A sheet cover of about 5 kg closes the saw's upper pulley; it swings open through 90 degrees and lifts off by hand for washing. It hangs on two of these parts, 300 mm apart in height, each fixed to a flat stainless sheet with the hinge axis 10 mm off the sheet's face. The cover's lugs are 4 mm thick with 8.4 mm holes, and rest on the part. The cover's centre of mass lies 283 mm from the axis, so each part takes about 45 N sideways, and one may carry the whole 48 N of weight. They are wetted daily. The yearly need is 1,600.

This is a plain stepped pin, turned from 304 bar so that it can be welded to the stainless sheet and left bare.

The body is 20 mm in diameter because the axis stands 10 mm off the sheet: its side then touches the face, and a weld can run along both sides of its 25 mm length with no bracket. Its top is the shoulder on which the lug turns.

The nose is 7.9 mm in diameter, 0.5 mm under the lug's hole, which forgives small errors between two welded pins. Even with 45 N acting 4 mm up, bending is only 180 N mm / 48 mm³, or 4 MPa. The nose is 12 mm long, so the cover must rise well past its 4 mm lug before it comes free. Both ends have 0.5 mm chamfers, and the upper one helps the lug find the pin.

The part in CadQuery (millimetres):

```python
"""Hinge pin."""

import cadquery as cq

CHAMFER = 0.5
HINGE_PIN = [(20, 25), (7.9, 12)]

(body_d, body_length), (pin_d, pin_length) = HINGE_PIN

result = (
    cq.Workplane("XY")
    .circle(body_d / 2)
    .extrude(body_length)
    .faces(">Z")
    .workplane()
    .circle(pin_d / 2)
    .extrude(pin_length)
    .edges("<Z or >Z")
    .chamfer(CHAMFER)
)
```
